Five 11 mm rubber-jacketed cables leave a connector as one bundle, about 28 mm across. Two jaws grip it from opposite sides against a 300 N pull, 150 N each.

Measure out from the connector's axis and back from the clamp nut's rear face. The nut carries a post on either side, 12 mm thick and 15 to 35.3 mm out. It ends 34.5 mm back at its inner edge and 27.5 mm at its outer. The jaws seat on the posts' faces. An M5 x 30 screw crosses each post 28 mm out and 20 mm back, from opposite sides, with 9.5 mm heads and square nuts 8 mm wide and 4 mm thick.

From 17.2 mm out, two guides on the nut lead each jaw in. They are 15.4 mm apart at the nut's face and 10.6 mm apart 8.2 mm back. Yearly number: 10,000.

Since the screws come from opposite sides, one shape can serve as both jaws: a round pocket for a head at one end, a square one for a nut at the other. I mould it in glass-filled PA6, stiff enough to keep its squeeze between two screws.

The saddles close to 23.6 mm, about a sixth under the bundle. Four ribs press into the rubber. The pockets between them give the rubber somewhere to go and spare the moulding a thick middle; the outer wall is 3.2 mm. The rear edge is rounded to 2.5 mm, so a cable bent sideways meets no corner.

Head and nut seat 10.5 mm from the axis, so a 30 mm screw ends 0.5 mm inside the far jaw's face. Under each seat 4.5 mm remains: 75 N on 5 x 4.5 mm is 3.3 MPa. A tongue widening towards the nut catches in the guides if the screws give by 1.2 mm.

The part in CadQuery (millimetres):

```python
"""Clamp jaw.

X points out from the connector's axis. Z points forwards, from the jaw to the nut, whose rear face is at NUT_Z and not at 0.
"""

import math
import cadquery as cq

NUT_Z = -236
POST_X = 6
JAW_X = 20
JAW_Y = 35.3
JAW_FRONT, JAW_CORNER, JAW_BACK = -244.5, -263.5, -270.5
SADDLE_R = 11.8
SADDLE_FLARE = 2.5
CLAMP_Y, CLAMP_Z, CLAMP_SEAT, CLAMP_HOLE_D = 28, -256, 10.5, 5.6


def outline(points):
    """A polygon; a corner with a third number is rounded to that radius."""
    sketch = cq.Sketch().polygon([p[:2] for p in points + points[:1]])
    for p in points:
        if len(p) > 2:
            corner = cq.selectors.NearestToPointSelector((p[0], p[1], 0))
            sketch = sketch.vertices(corner).fillet(p[2]).reset()
    return sketch


def across(x, y=0, z=0):
    """A workplane facing along X, with its origin at that point."""
    return cq.Workplane("YZ", origin=(x, y, z))


def saddle():
    """The cables' room between the jaws, with a bell mouth."""
    mouth = SADDLE_R + SADDLE_FLARE + 0.5
    profile = outline([
        (0, JAW_FRONT),
        (SADDLE_R + 1, JAW_FRONT),
        (SADDLE_R, JAW_FRONT - 1),
        (SADDLE_R, JAW_BACK + 0.2, SADDLE_FLARE),
        (mouth, JAW_BACK),
        (0, JAW_BACK),
    ])
    return cq.Workplane("XZ").placeSketch(profile).revolve(360, (0, 0, 0), (0, 1, 0))


def make_clamp_jaw():
    body = outline([
        (-JAW_Y, JAW_FRONT, 2),
        (-JAW_Y, JAW_CORNER, 2),
        (-18, JAW_BACK, 20),
        (18, JAW_BACK, 20),
        (JAW_Y, JAW_CORNER, 2),
        (JAW_Y, JAW_FRONT, 2),
    ])
    jaw = across(POST_X).placeSketch(body).extrude(JAW_X - POST_X, taper=1)
    jaw = jaw.faces(">X").edges().fillet(1)

    dovetail = (
        across(JAW_X - 3)
        .polyline([(-4.3, JAW_FRONT - 2), (4.3, JAW_FRONT - 2), (7.2, NUT_Z - 0.4), (-7.2, NUT_Z - 0.4)])
        .close()
        .extrude(3)
    )
    jaw = jaw.union(dovetail).cut(saddle())

    # pockets between the gripping ribs
    wide = cq.Sketch().rect(41, 5).vertices().fillet(1).reset()
    narrow = cq.Sketch().rect(2 * JAW_Y - 6, 2.4).vertices().fillet(0.8).reset()
    back = outline([
        (-27, JAW_CORNER + 0.8),
        (-27, JAW_CORNER - 0.9),
        (-18, JAW_BACK + 2.8),
        (18, JAW_BACK + 2.8),
        (27, JAW_CORNER - 0.9),
        (27, JAW_CORNER + 0.8),
    ])
    for sketch, z in [(wide, JAW_FRONT - 5.2), (wide, JAW_FRONT - 13), (narrow, JAW_FRONT - 3.6), (back, 0)]:
        jaw = jaw.cut(across(POST_X, z=z).placeSketch(sketch).extrude(JAW_X - POST_X - 3.2, taper=1))

    # a square nut at one end, the other screw's head at the other
    flare = JAW_X * math.tan(math.radians(1))
    nut = (
        across(CLAMP_SEAT, CLAMP_Y, CLAMP_Z)
        .rect(8.5, 8.5)
        .workplane(offset=JAW_X)
        .rect(8.5 + 2 * flare, 8.5 + 2 * flare)
        .loft(ruled=True)
    )
    head = (
        across(CLAMP_SEAT, -CLAMP_Y, CLAMP_Z)
        .circle(5)
        .workplane(offset=JAW_X)
        .circle(5 + flare)
        .loft(ruled=True)
    )
    jaw = jaw.cut(nut).cut(head)
    for y in (CLAMP_Y, -CLAMP_Y):
        jaw = jaw.cut(across(0, y, CLAMP_Z).circle(CLAMP_HOLE_D / 2).extrude(JAW_X))
    return jaw


result = make_clamp_jaw()
```
